- A ring that turns with a hand-rolled barrel, shows its angle and ends its roll before a cable pulls tight.
- Datum: barrel axis and the front face of the fixed holder behind the ring.
- Barrel: 49 mm outside. Holder: 82 mm outside, hollow in front, with a pointer at its rim, 18° left of the top as seen from in front.
- Inside the holder a fixed rib stands at the bottom, 8 mm wide at its root and 6.5 mm at its top. Its top is 0.3 mm below the face. The holder's other ribs end 3 mm below the face.
- Roll allowed from upright, seen from in front: 100° clockwise and 190° anticlockwise.
- The barrel has an M3 thread on top, 13.5 mm ahead of the face. Its screw also holds a spring strip, which must lie 26.5 mm from the axis.
- Except under the spring strip, other parts begin 11 mm ahead of the face.
- Load: a 50 N hand pull at 60 mm, so 3 N m.
- 2,000 a year, indoors.

At the stop, 3 N m becomes about 90 N at a radius of 33 mm. A curved rib on the ring's back reaches into the holder and meets the fixed rib with 2.3 mm of overlap. Over its 2 mm thickness that is 20 MPa, which suits glass-filled nylon. The rib spans 58°. With the fixed rib's width, that leaves the 290° of roll.

The ring is 68 mm across and ends 9 mm ahead of the face. A flange 75 mm across carries eight tick marks, one every 45°, beside the pointer.

A tab runs forward under the spring strip and sets its height, so one screw holds both. The tab rests on the barrel and is 2 mm thick at the screw. If it stood 0.3 mm clear, the tightened screw would draw the strip down to about 26.2 mm from the axis, not 26.5 mm, and would tip the ring against the holder, only 0.2 mm behind it. The tab's underside has no draft, and at 9.5 mm it is short enough to do without: the 0.55° of the tab's other sides would let the screw tip the ring too, by 0.6 mm at its lower edge. The bore widens toward the back, so that its core draws out there, clear of the tab. The tab's screw slot is open at the front, which lets the mould open along the axis without a side core.

CAD program (build123d, mm):

```python
"""Spin collar. Turns with the barrel and carries the ticks of the spin scale.
Drawn with z forward along the barrel's axis and y up; the holder's front face lies at z = 22."""

import math
from build123d import *

DRUM_FRONT = 22
ROLL_RANGE = (-100, 190)
COLLAR_D, COLLAR_FRONT = 68, 31
INDEX_ANGLE = 108
BARREL_D = 49
SPRING_AT = 35.5
SPRING_ON = 26.5
CUT = Mode.SUBTRACT


def prism(outline, start, end, draft=0, mode=Mode.ADD, on=Plane.XY):
    """Extrudes a sketch from height start to end; it narrows toward end by draft."""
    for face in outline.faces():
        face = on * Pos(0, 0, start) * face
        along = on.z_dir * (end - start)
        face = face if face.normal_at().dot(along) > 0 else -face
        add(Solid.extrude_taper(face, along, draft) if draft else Solid.extrude(face, along), mode=mode)


def turned(profile, mode=Mode.ADD, arc=360, start=0):
    """Revolves (r, z) corners about z; a third number rounds that corner."""
    with BuildSketch(Plane.XZ) as section:
        Polygon(*[p[:2] for p in profile], align=None)
        for p in profile:
            if len(p) == 3:
                fillet(section.vertices().sort_by_distance((p[0], p[1], 0))[0], p[2])
    add(Solid.revolve(section.sketch.face(), arc, Axis.Z).rotate(Axis.Z, start), mode=mode)


def plan(*corners):
    """A sketch through (x, y) corners; a third number rounds that corner."""
    with BuildSketch() as outline:
        Polygon(*[p[:2] for p in corners], align=None)
        for p in corners:
            if len(p) == 3:
                fillet(outline.vertices().sort_by_distance((p[0], p[1], 0))[0], p[2])
    return outline.sketch


STOP_RIB = 8

r, bore, back, front = COLLAR_D / 2, BARREL_D / 2 + 0.18, DRUM_FRONT + 0.2, COLLAR_FRONT
beside = math.degrees(math.asin((STOP_RIB / 2 - 0.65) / (r - 2)))
with BuildPart() as collar:
    turned([(bore + 0.12, back), (bore + 2.2, back), (bore + 2.35, front - 2.2), (r - 2.3, front - 2.2, 1.2), (r - 2.1, back), (r + 3.5, back), (r + 3.5, back + 2),
        (r, back + 2), (r - 0.2, front, 3), (bore, front)])
    turned([(r - 2, back - 2.8), (r - 0.1, back - 2.8), (r, back), (r - 2.1, back)], start=270 - ROLL_RANGE[0] + beside,
        arc=360 - ROLL_RANGE[1] + ROLL_RANGE[0] - 2 * beside)  # roll stop
    prism(plan((-4.5, BARREL_D / 2 - 0.6), (4.5, BARREL_D / 2 - 0.6), (4.5, SPRING_ON + 0.05), (-4.5, SPRING_ON + 0.05)), front - 1, SPRING_AT + 4,
        0.55)  # tab under the check spring
    turned([(0, back), (BARREL_D / 2, back), (BARREL_D / 2, SPRING_AT + 5), (0, SPRING_AT + 5)], CUT)  # the tab rests on the barrel, without draft
    prism(plan((-1.6, SPRING_AT - 1.6, 1.5), (1.6, SPRING_AT - 1.6, 1.5), (1.7, SPRING_AT + 5), (-1.7, SPRING_AT + 5)), -20, -30, mode=CUT, on=Plane.XZ)
    for k in range(8):
        prism(Rot(0, 0, INDEX_ANGLE + 45 * k) * plan((r + 0.6, -0.4), (r + 4, -0.4), (r + 4, 0.4), (r + 0.6, 0.4)), back + 1.6, back + 2.1, mode=CUT)

result = collar.part
```
